The motor of a robot's base axis drives this wheel, and the wheel turns a hollow shaft at up to about 600 rpm.

The motor's pinion has 27 teeth, module 2, 20 degrees, with its axis 197 mm from the wheel's and its tips cut back by 0.25 mm. It slides into mesh from above. Total backlash is 0.16 mm, half of it from the wheel.

The shaft's seat measures 140.06 mm and is 18 mm long, measured up from a collar of 149 mm on which the wheel rests. An 8 mm key stands 3 mm proud of it. The wheel must sit tight and go on without a press, as bearings lie below.

Around it, a housing wall leaves 352 mm in diameter, and near the hub a boss of the housing begins 18 mm above the collar. Peak torque is 220 N m, or 440 in an emergency stop. It runs in oil, and 3,000 are needed each year.

Two axes 197 mm apart and a pinion of 27 teeth leave 170 teeth for the wheel. Its tips reach 343.5 mm, with just over 4 mm to the wall. The tooth force is small even in an emergency stop, 440 / 0.170 = 2,600 N, so 16 mm of width is ample and stays 2 mm under the boss.

Most of such a disc carries little. Between a hub of 162 mm and a rim of 304 mm the web is only 9 mm thick. It is forged to shape in 16MnCr5 with 7 degrees of draft and left as forged, which saves turning.

The teeth are hobbed, carburised and ground, and chamfered by 1 mm on top, where the pinion slides in.

The bore is 140 mm, 0.06 under the shaft. Warmed by 80 degrees it grows by 140 × 0.0000115 × 80 = 0.13 mm and drops on without force. A broached keyway, 8 mm wide, backs up the press fit. The wheel is phosphated at the end.

The model, in CadQuery:

```python
"""Large wheel."""

from math import acos, cos, degrees, pi, radians, sin, tan
import cadquery as cq

EDGE = 0.5
CAST_FILLET = 3
MODULE, PRESSURE_ANGLE = 2, 20
BACKLASH = 0.16  # between ground flanks
TOOTH_EDGE = 1  # chamfer on the teeth's ends, which slide into mesh
TIP_CUT = 0.25  # off all tips, the pinion's too, so that they stay on the ground part of the mating flank
WHEEL_TEETH = 170
WHEEL_W = 16
RIM_D = 304
RIM_STEP = 2
WHEEL_BORE, WHEEL_HUB_D, WEB_T, FORGE_DRAFT = 140, 162, 9, 7
KEY_W = 8
KEY_H = 7
KEY_DEPTH = 4
KEY_ROOM = 0.3
KEYWAY_TO = WHEEL_BORE / 2 - KEY_DEPTH + KEY_H + KEY_ROOM


def polar(r, angle):
    return r * cos(radians(angle)), r * sin(radians(angle))


def evenly(count, start=0):
    return [start + 360 * k / count for k in range(count)]


def half_section(*corners):
    """Half a section through the axis. A corner is (r, z)."""
    return cq.Workplane("XZ").polyline(corners).close()


def edge_ring(d, z, size, up=1):
    """What a chamfer takes off the end of a round of diameter d; up is -1 at a lower end."""
    section = half_section((d / 2 - size, z), (d / 2 + size, z - 2 * up * size), (d / 2 + size, z))
    return section.revolve(360, (0, 0, 0), (0, 1, 0))


def half_tooth(module, teeth, thinning, r, shift=0):
    """Half the angle that an involute tooth takes up at radius r."""
    pitch_r, alpha = module * teeth / 2, radians(PRESSURE_ANGLE)
    at_r = acos(min(pitch_r * cos(alpha) / r, 1))
    return degrees((module * (pi / 2 + 2 * shift * tan(alpha)) - thinning) / (2 * pitch_r) + tan(alpha) - alpha - tan(at_r) + at_r)


def tip_d(teeth):
    return MODULE * (teeth + 2) - 2 * TIP_CUT


def gear_outline(module, teeth, thinning, shift=0, cut=TIP_CUT):
    """Involute teeth with round roots; one tooth lies on +x."""
    pitch_r = module * teeth / 2
    tip, root = pitch_r + (shift + 1) * module - cut, pitch_r + (shift - 1.25) * module
    form = max(pitch_r + (shift - 0.85) * module, pitch_r * cos(radians(PRESSURE_ANGLE)))
    flank = [(r, half_tooth(module, teeth, thinning, r, shift)) for r in (form, (form + tip) / 2, tip)]
    edges = []
    for a in evenly(teeth):
        rise, fall = [polar(r, a - half) for r, half in flank], [polar(r, a + half) for r, half in flank[::-1]]
        following = polar(form, a + 360 / teeth - flank[0][1])
        edges += [cq.Edge.makeThreePointArc(*[cq.Vector(*point) for point in points]) for points in
                  (rise, (rise[2], polar(tip, a), fall[0]), fall, (fall[2], polar(root, a + 180 / teeth), following))]
    return cq.Wire.assembleEdges(edges)


def wheel_web():
    """The forged faces of the web as corners: the lower one outward, the upper one inward."""
    hub, rim, top = WHEEL_HUB_D / 2, RIM_D / 2, WHEEL_W - RIM_STEP
    lean = (top - WEB_T) * tan(radians(FORGE_DRAFT))
    return ([(hub - lean, 0), (hub, top - WEB_T), (rim, top - WEB_T), (rim + lean, 0)],
            [(rim + RIM_STEP, WHEEL_W), (rim, top), (hub, top), (hub - RIM_STEP, WHEEL_W)])


lower, upper = wheel_web()
body = MODULE * (WHEEL_TEETH - 4) / 2
wheel = (
    half_section((WHEEL_BORE / 2, EDGE), (WHEEL_BORE / 2 + EDGE, 0), *lower, (body, 0), (body, WHEEL_W), *upper, (WHEEL_BORE / 2, WHEEL_W))
    .revolve(360, (0, 0, 0), (0, 1, 0))
    .faces("|Z").faces(">Z[1]").edges().fillet(CAST_FILLET)
)
teeth = (
    cq.Workplane("XY")
    .add(gear_outline(MODULE, WHEEL_TEETH, BACKLASH / 2)).toPending()
    .circle(body - 1)
    .extrude(WHEEL_W)
)
keyway = cq.Workplane("XY").box(KEYWAY_TO, KEY_W, WHEEL_W, centered=(False, True, False))

result = (
    wheel.union(teeth)
    .cut(edge_ring(tip_d(WHEEL_TEETH), WHEEL_W, TOOTH_EDGE))
    .cut(keyway)
)
```
